- Left half of the column that carries a ball robot's hopper and throwing head. Joint plane x = 0.
- Datum: spindle axis, on the gearbox post's end; y rear, z up.
- Spindle: 12.7 mm, top at z = 40.5; flat 5 mm left of the axis from z = 30.5; cross screw at z = 36. A 20.15 mm ring surrounds the column's foot at z = 2 to 4.5.
- Gearbox hood: from y = 34 back, up to z = 73.
- Hopper: 48.6 mm spigot standing at z = 94.5, 8 N full; rear notch from y = 12.5.
- Cradle plate: outer face x = -25.5, screws at (y, z) = (14.4, 80.5), (-22, 79.5). Balls leave forward below z = 89.
- Feed case: screw from below at x = -26, y = 36.5; seat z = 100.5. Its finger enters the neck from behind at z = 118 to 121, its wire drops at y = 17 to 27.
- Right half takes screws at (19, 39), (-28.5, 104.5), each in a 4.7 mm spigot that stands 1.3 mm past the joint.
- Tilting load 3.5 N m. 4,000 a year.

A column split on its middle plane can be moulded with all its inner seats in the open, so this half is an ABS shell with 2.5 mm walls, parted at the joint.

Its foot is half of a 20 mm sleeve, which reaches down the spindle to the post and sits inside the ring. With the column's floor that gives 32 mm of grip against the tilting load; above it only the cross screw's boss bears on the spindle, on its flat. 3.5 N m then presses on the bore with at most 6 x 3500 / (12.7 x 32²) = 1.6 N/mm², which ABS bears easily. Round the spindle the joint face is cut back 0.15 mm, so the cross screw clamps the shell on the steel and doesn't just close the joint. The bore is flat where the spindle is, which stops it turning.

The hopper's spigot stands on a ledge with a 45 mm bore, and a key beside it meets the edge of the notch. Screw heads sit in wells 9 mm from the joint. The lug for the feed case has a slot that is open outward, because a plain vertical hole would lock in the mould. Notches at the rear of collar and top let finger and wire through.

The model, in CadQuery:

```python
"""Left column shell. The brief's z = 0, the post's end, is z = 153.5 here."""

import math
import cadquery as cq

WALL = 2.5
DRAFT = 1
FINE = 0.6
BOSS, PILOT, CLEAR, SINK = 7, 2.3, 3.2, 6  # for 2.9 mm thread-forming screws
FILM = 0.3
SPINDLE_BAR = 12.7
SPINDLE_Z = (47.5, 194)
SPINDLE_FLAT, SPINDLE_FLAT_Z, CLAMP_GAP = 5, 184, 0.3  # the flat keys the column; the gap is between the two halves, round the spindle
CROSS_Z = 189.5
SLEEVE_D = 20
CHASSIS_Z = 153.5
COLUMN_X, COLUMN_Y, COLUMN_Z = 32, (-34, 30), (183, 268)
COLLAR_D, COLLAR_TOP, SPIGOT_D, SPIGOT_Z = 53, 283, 48.6, 248
LEDGE_Z, LEDGE_BORE, SPIGOT_KEY = (246.4, 249.8), 45, (1.8, 253)  # the funnel stands on a ledge between two keys: their thickness and top
LABEL, LABEL_FIELD, LABEL_RISE = (-30, 22, 194, 255.5), (-22.5, 17.5, 198, 251), 2
MOUTH_TOP, BROW_X, BROW_RISE = 243, 23, 1.2
COLUMN_TIES, TIE_SEAT = [(19, 192.5), (-28.5, 258)], 9
FORK_NOTCH, SPIGOT_NOTCH = (17, 277), (12.5, 277.5)  # from this y back, up to this height
KEEPER_SLOT = (17.2, 27.3, 19)  # in the column's top: front, rear, half width
CHEEK_X = 22.5
CHEEK_T = 3
CHEEK_SCREWS = [(14.4, 234), (-22, 233)]
CASE_Z = 254
CASE_MOUNTS = [(-26, 36.5), (26, 36.5)]
SIDE = "YZ"  # its x is the robot's y, its y the robot's z
ORIGIN = [(0, 0)]


def inset(box, by):
    return (box[0] + by, box[1] - by, box[2] + by, box[3] - by)


def pad(box, x0, x1, draft=DRAFT, r=0):
    """Extrudes a rectangle (y0, y1, z0, z1) from x0 to x1, narrowing by the draft."""
    y0, y1, z0, z1 = box
    outline = cq.Sketch().rect(y1 - y0, z1 - z0)
    if r:
        outline = outline.vertices().fillet(r)
    return (
        cq.Workplane(SIDE, origin=(x0, (y0 + y1) / 2, (z0 + z1) / 2))
        .placeSketch(outline)
        .extrude(x1 - x0, taper=draft)
    )


def posts(places, d, z0, z1, draft=DRAFT, on="XY"):
    """Round posts, d across at z0, narrowing toward z1 by the draft."""
    high = abs(z1 - z0)
    start, way = cq.Vector(0, 0, 0), cq.Vector(0, 0, math.copysign(1, z1 - z0))
    if draft:
        tip = d / 2 - high * math.tan(math.radians(draft))
        post = cq.Solid.makeCone(d / 2, tip, high, start, way)
    else:
        post = cq.Solid.makeCylinder(d / 2, high, start, way)
    return (
        cq.Workplane(on)
        .workplane(offset=z0)
        .pushPoints(places)
        .eachpoint(lambda loc: post.moved(loc), True)
    )


def lead_in(places, d, z, way, size=0.4):
    """The chamfer at the mouth of a bore at z that runs on toward `way`."""
    return posts(places, d + 2 * size, z, z + way * (size + 0.05), 45)


def column_half():
    """A shell of the column on +x, which takes the screws' heads."""
    box, inner = (*COLUMN_Y, *COLUMN_Z), COLUMN_X - WALL
    seat, lugs, mouth, key = CHEEK_X + CHEEK_T, CASE_MOUNTS[1], COLLAR_TOP - 0.2, SPIGOT_NOTCH[0] + 0.1

    half = pad(box, 0, COLUMN_X, r=2.5).faces(">X").edges().fillet(1.5)
    half = (
        half
        .union(pad((COLUMN_Y[0] - BROW_RISE, COLUMN_Y[0] + 2, MOUTH_TOP - 2, COLUMN_Z[1] - 0.2), 0, BROW_X))
        .union(posts(ORIGIN, COLLAR_D, COLUMN_Z[1] - 1.5, mouth, 0))
        .union(posts(ORIGIN, SLEEVE_D, COLUMN_Z[0] + 1, CHASSIS_Z, 0))
        .cut(pad((-50, 50, CHASSIS_Z - 5, COLLAR_TOP + 5), 0, -50, 0))
        .union(pad(LABEL, COLUMN_X - 0.5, COLUMN_X + LABEL_RISE, 10, r=1))
        .cut(pad(LABEL_FIELD, COLUMN_X + LABEL_RISE, COLUMN_X + LABEL_RISE - FILM, 0, r=1))
        .cut(pad(inset(box, WALL), 0, inner, r=1))
        .cut(pad(inset(LABEL, 4), inner - 0.5, inner + LABEL_RISE, 10, r=1))
        .cut(pad((COLUMN_Y[0] - 4, COLUMN_Y[0] + 3.5, COLUMN_Z[0] - 2, MOUTH_TOP), 0, seat + 0.2))  # the ball's way out
    )

    # inside: the ledge for the funnel's spigot, bosses for the cradle and for the tie screws
    ties = [*COLUMN_TIES, (0, CROSS_Z)]
    half = (
        half
        .union(pad((COLUMN_Y[0] + 1.5, key + 1, *LEDGE_Z), inner + LABEL_RISE + 0.3, 0, FINE))
        .union(posts(CHEEK_SCREWS, BOSS - 0.6, seat, inner + LABEL_RISE + 0.5, -FINE, SIDE))
        .cut(posts(CHEEK_SCREWS, PILOT + 0.1, seat, seat + 7, FINE, SIDE))
        .union(posts(ties, SINK + 3.6, inner + LABEL_RISE, 0, FINE, SIDE))
        .cut(posts(ties, SINK + 0.4, COLUMN_X + LABEL_RISE, TIE_SEAT, FINE, SIDE))
        .cut(posts(ties, CLEAR + 0.2, 0, TIE_SEAT, FINE, SIDE))
        .cut(posts(COLUMN_TIES, 4.9, 0, 1.5, 0, SIDE))
    )

    half = (
        half
        .cut(posts(ORIGIN, SPIGOT_D + 0.3, COLLAR_TOP, SPIGOT_Z, FINE))
        .cut(lead_in(ORIGIN, SPIGOT_D + 0.3, mouth, -1))
        .union(pad((key, key + SPIGOT_KEY[0], LEDGE_Z[0], SPIGOT_KEY[1]), inner + LABEL_RISE + 0.3, SPIGOT_NOTCH[0], FINE))  # the edge of the spigot's notch lies on it
        .cut(posts(ORIGIN, LEDGE_BORE, SPIGOT_KEY[1], LEDGE_Z[0], 0))
        # the fork's finger and wire pass through the collar, and the wire through the top
        .cut(pad((FORK_NOTCH[0], COLLAR_D / 2 + 1, COLUMN_Z[1] + 0.1, FORK_NOTCH[1]), 0, COLLAR_D / 2))
        .cut(pad((*KEEPER_SLOT[:2], COLUMN_Z[1] - 4, COLUMN_Z[1] + 2), 0, KEEPER_SLOT[2]))
    )

    # the shells stand apart round the spindle, so that its screw clamps them on it; the left one bears on the flat
    spindle_flat = pad((-SPINDLE_BAR, SPINDLE_BAR, SPINDLE_FLAT_Z + 0.3, SPINDLE_Z[1] + 1), SPINDLE_FLAT, SPINDLE_BAR, 0)
    bore = posts(ORIGIN, SPINDLE_BAR, CHASSIS_Z, SPINDLE_Z[1] + 1, 0).cut(spindle_flat)
    clamp_seam = (COLUMN_Y[0], SLEEVE_D / 2 + 3, CHASSIS_Z, SPINDLE_Z[1] + 3)
    half = (
        half
        .cut(bore)
        .cut(lead_in(ORIGIN, SPINDLE_BAR, CHASSIS_Z, 1, 0.6))
        .cut(pad(clamp_seam, 0, CLAMP_GAP / 2, 0))
    )

    # a slotted lug carries the round case
    slot = (
        cq.Workplane("XY", origin=(lugs[0] + 4, lugs[1], CASE_Z - 3.5))
        .slot2D(8 + CLEAR, CLEAR)
        .extrude(4)
    )
    return (
        half
        .union(pad((COLUMN_Y[1] - 1.5, lugs[1] + 4.5, CASE_Z - 3, CASE_Z + 0.1), 0, lugs[0] + 4.5, FINE))
        .cut(slot)
    )


result = column_half().mirror("YZ")
```
